- The output of a worm gear motor: a feed screw for a guided M6 x 1 nut, driven by a gear inside the box.
- Datum z = 0: inner face of the front bush's flange, z outwards.
- Front bush: bore 6, z 0 to 3, flange 10 across. It slides on over the outer end.
- Rear bush: bore 4, z -19.2 to -16.2. On it lies a shim, 4 x 8, nominally 0.5 thick, picked in 0.1 steps.
- Gear: bore 6, 6 long, pressed on from the rear; its front face belongs at z -0.85.
- At least 40 mm of thread beyond z = 6; tip no further than z = 65.
- End play 0.05 to 0.15 mm.
- Thrust 200 N either way; in a jam 400 N outwards or 435 N inwards, and 0.4 N m.
- Indoors, dusty, the thread bare. 100,000 a year.

Thrust comes both ways, so the shaft locates itself and the gear carries only torque. An 8.5 mm collar, 0.8 thick, takes the pull on the front flange: 400 N on about 25 mm² is 16 MPa. The step from 5.9 to 3.97 mm takes the push on the shim.

I choose stainless 304, because plating would wear off a bare thread. The blank is headed with its collar, which saves turning a whole bar down from 8.5 mm, and knurled. It is then threaded, and journals and thrust faces are ground.

The journals are 5.97 and 3.97 mm, 0.03 under their bushes. The thread's crests are 5.9 mm, inside the M6 tolerance and small enough for the front bush to slide over. The thread runs to z = 55, 49 mm beyond the mount, and runs out just before the bush without a groove. A 6.05 mm knurl behind the collar holds the gear, and the collar is its stop.

CAD program (CadQuery, mm):

```python
"""Output shaft. The thread runs out just before the bush."""

from math import radians, tan
import cadquery as cq

RUNNING_PLAY = 0.03
LEAD_IN = 0.3
SCREW_D, SCREW_ROOT, SCREW_GAP, SCREW_PITCH, SCREW_FLANK = 5.9, 4.75, 0.2, 1, 30  # feed screw for an ISO M6 x 1 nut, class 6g
SCREW_L, SCREW_TIP, TIP_CHAMFER = 50, 55, 0.65
FRONT_BORE = 6
REAR_BORE = 4
BUSH_L = 3
REAR_BUSH_Z = -19.2
SHIM_T, SHAFT_PLAY = 0.5, 0.1  # the shim takes the screw's push, and is picked in steps of 0.1 for this end play
COLLAR_D, COLLAR_T, KNURL_D = 8.5, 0.8, 6.05  # the collar takes the screw's pull, and the gear is pressed against it
SHIM_Z, COLLAR_Z = REAR_BUSH_Z + BUSH_L, -SHAFT_PLAY / 2 - COLLAR_T
SHOULDER_Z, SHAFT_END = SHIM_Z + SHIM_T + SHAFT_PLAY / 2, REAR_BUSH_Z + LEAD_IN
OUTPUT_L = 6
OUTPUT_Z = COLLAR_Z - OUTPUT_L
HELIX_SCALE = 1000


def thread_turn(root_d, outside_d, gap, flank_angle, lead, taper=0):
    """One turn of a right-hand groove, from +x up along z; with a taper it runs out."""
    rim = outside_d / 2 + 0.05
    mouth = gap / 2 + (rim - root_d / 2) * tan(radians(flank_angle))
    path = cq.Wire.makeHelix(
        lead * HELIX_SCALE,
        lead * HELIX_SCALE,
        root_d / 2 * HELIX_SCALE,
        angle=taper or 360,  # 360 gives a plain cylindrical helix
    ).scale(1 / HELIX_SCALE)
    return (
        cq.Workplane("XZ")
        .polyline([(root_d / 2, -gap / 2), (rim, -mouth), (rim, mouth), (root_d / 2, gap / 2)])
        .close()
        .sweep(path, isFrenet=True)
    )


form, start = (SCREW_ROOT, SCREW_D, SCREW_GAP, SCREW_FLANK, SCREW_PITCH), SCREW_TIP - SCREW_L
groove = thread_turn(*form)
run_out = thread_turn(*form, taper=45).rotate((0, 0, 0), (1, 0, 0), 180)
grooves = [groove.translate((0, 0, z)).val() for z in range(start, SCREW_TIP + 1, SCREW_PITCH)]
grooves.append(run_out.translate((0, 0, start)).val())

shaft = cq.Workplane()
for diameter, bottom, top in [(REAR_BORE - RUNNING_PLAY, SHAFT_END, SHOULDER_Z), (SCREW_D, SHOULDER_Z, SCREW_TIP),
                              (KNURL_D, OUTPUT_Z, COLLAR_Z), (COLLAR_D, COLLAR_Z, COLLAR_Z + COLLAR_T),
                              (FRONT_BORE - RUNNING_PLAY, COLLAR_Z, BUSH_L)]:
    shaft = shaft.union(cq.Workplane(origin=(0, 0, bottom)).circle(diameter / 2).extrude(top - bottom))
shaft = shaft.edges("<Z").chamfer(LEAD_IN)
shaft = shaft.edges(">Z").chamfer(TIP_CHAMFER)

result = shaft.cut(cq.Workplane().newObject(grooves))
```
